Three equal spur gears in a row carry a servo motor's torque sideways to a leg's input shaft, and this case holds them in grease. Its back lies on two round seats 120 mm apart, for shaft and motor. Each has a 60 mm pilot, 3 high, and takes four M6 screws on a 70 mm circle, at 45 degrees to the row. The shafts are up to 20 mm thick where they pass through. The gears are 64 mm over their teeth, with centres 60 apart; their teeth begin 18 mm from the case's back. The middle one turns on a fixed 20 mm pin, pushed sideways with up to 2.5 kN; with its washers it needs 37 mm between floor and cover. A cover closes the open side and steadies the pin's end. It must be rainproof. Twelve are made a year.

The gears mesh properly only if their three centres are right, so pilots and pin hole are bored in one set-up in a milled block of 6061-T6.

The floor is 14 mm thick. It grips the pressed-in pin over its full depth, and still leaves 10 mm under the M6 heads, which are sunk by 4 to clear the gears. With the 37 mm for the middle gear, the case is 51 deep.

Screw heads, not gears, set the pocket's width. Their counterbores reach 40.5 mm from each shaft, so the pocket is 82 wide with round ends; the 64 mm gears then have 9 mm of grease space at the sides. A rim of 7 mm makes the case 96 × 216 outside. Four M4 threads stand in the middle of that rim, at the ends and halfway along, for a cover laid on with sealant.

The shafts pass through 30 mm holes. Round these the two seats would be metal on metal, and rain would creep in there and through the screw holes. So both seats get a thin film of flange sealant too when the case is fitted, spread all round the screw holes. The case is anodised.

The model, in build123d:

```python
"""Gear case. Packed with grease. Its back lies at z = 95, and its open side looks up; the leg's input shaft is at x = 0, the motor at x = 120."""

import math
from build123d import *

def sin(degrees):
    return math.sin(math.radians(degrees))


def cos(degrees):
    return math.cos(math.radians(degrees))


def polar(radius, angle):
    return radius * cos(angle), radius * sin(angle)


def ring_of(radius, count, first=0):
    return [polar(radius, first + 360 * k / count) for k in range(count)]


def corners(x, y=None):
    y = x if y is None else y
    return [(x, y), (-x, y), (-x, -y), (x, -y)]


PITCH = {3: 0.5, 4: 0.7, 5: 0.8, 6: 1, 8: 1.25, 10: 1.5, 12: 1.75, 16: 2, 20: 2.5}
CLEARANCE = {3: 3.4, 4: 4.5, 5: 5.5, 6: 6.6, 8: 9, 10: 11, 12: 13.5, 16: 17.5, 20: 22}
COUNTERBORE = {4: 8, 5: 10, 6: 11, 8: 15, 10: 18, 12: 20}
DRILL_POINT = 140
PRESS = 0.04  # interference of a press fit
CROSS_PIN = 20
CASE_S = 95
DRIVE_BOLTS = ring_of(35, 4, 45)  # the same on both seats
MOTOR_X = 120
IDLER_X = MOTOR_X / 2
CASE_H = 96
CASE_DEPTH = 51
CASE_FLOOR = 14
CASE_POCKET = 82
CASE_RIM = (CASE_H + CASE_POCKET) / 4
CASE_SCREWS = [(MOTOR_X / 2 + side * (MOTOR_X / 2 + CASE_RIM), 0) for side in (-1, 1)] + [(MOTOR_X / 2, side * CASE_RIM) for side in (-1, 1)]
GEARBOX_PILOT = 60


def level(z, up=1):
    """A face at height z that looks up or down; x stays x."""
    return Plane((0, 0, z), x_dir=(1, 0, 0), z_dir=(0, 0, up))


def outline(points, rounded=True):
    """A face through corners (x, y); a third number rounds that corner, or chamfers it."""
    edges, path = [], []
    for before, here, after in zip([points[-1], *points], points, [*points[1:], points[0]]):
        corner = Vector(*here[:2])
        back, on = (Vector(*before[:2]) - corner).normalized(), (Vector(*after[:2]) - corner).normalized()
        size = here[2] if len(here) > 2 else 0
        half = back.get_angle(on) / 2
        reach = size * cos(half) / sin(half) if rounded else size
        middle = corner + (back + on).normalized() * (size / sin(half) - size) if size and rounded else None
        path.append((corner + back * reach, middle, corner + on * reach))
    for (start, middle, end), following in zip(path, [*path[1:], path[0]]):
        if (end - start).length > 1e-6:
            edges.append(Edge.make_line(start, end) if middle is None else Edge.make_three_point_arc(start, middle, end))
        if (following[0] - end).length > 1e-6:
            edges.append(Edge.make_line(end, following[0]))
    face = Face(Wire(edges))
    return face if face.normal_at().Z > 0 else -face


def half_section(*points):
    """The section of a turned piece through (diameter, z); a third number chamfers that corner."""
    return Plane.XZ * outline([(p[0] / 2, *p[1:]) for p in points], rounded=False)


def cut_holes(face, points, *steps, point=False, lead_in=0, angle=DRILL_POINT):
    """Holes into a face, each through the steps (diameter, depth), with the drill's point and a chamfer at the mouth if asked."""
    shape, top = [(0, 0)], 0
    for d, depth in steps:
        shape += [(d, -top), (d, -depth)]
        top = depth
    if lead_in:
        shape[1:2] = [(steps[0][0] + 2 * lead_in, 0), (steps[0][0], -lead_in)]
    cutter = Solid.revolve(half_section(*shape, (0, -top - point * steps[-1][0] / 2 * cos(angle / 2) / sin(angle / 2))), 360, Axis.Z)
    add([cutter.moved(face.location * Pos(*p)) for p in points], mode=Mode.SUBTRACT)


def tap_holes(face, points, size, depth, through=False):
    """Tapped holes; a blind one is drilled three pitches deeper than its thread."""
    if through:
        cut_holes(face, points, (size, depth))
    else:
        cut_holes(face, points, (size, depth), (tap_drill(size), depth + 3 * PITCH[size]), point=True)


def tap_drill(size):
    return round(size - PITCH[size] + 0.01, 1)


def bolt_holes(face, points, size, depth, sunk=0):
    """Clearance holes, counterbored to the depth sunk."""
    cut_holes(face, points, *([(COUNTERBORE[size], sunk)] if sunk else []), (CLEARANCE[size], depth))


def stadium(width):
    return outline([(MOTOR_X / 2 + x, y, width / 2) for x, y in corners((MOTOR_X + width) / 2, width / 2)])


top, floor = CASE_S + CASE_DEPTH, CASE_S + CASE_FLOOR
with BuildPart() as case:
    extrude(level(CASE_S) * stadium(CASE_H), CASE_DEPTH)
    extrude(level(floor) * stadium(CASE_POCKET), CASE_DEPTH, mode=Mode.SUBTRACT)
    for x in (0, MOTOR_X):  # the two seats; each gets a film of flange sealant when the case is fitted
        cut_holes(level(CASE_S, -1), [(x, 0)], (GEARBOX_PILOT, 4), (30, CASE_FLOOR), lead_in=0.5)
        bolt_holes(level(floor).move(Pos(x, 0, 0)), DRIVE_BOLTS, 6, CASE_FLOOR, 4)
    cut_holes(level(CASE_S, -1), [(IDLER_X, 0)], (CROSS_PIN - PRESS, CASE_FLOOR), lead_in=0.5)
    tap_holes(level(top), CASE_SCREWS, 4, 10)

result = case.part
```
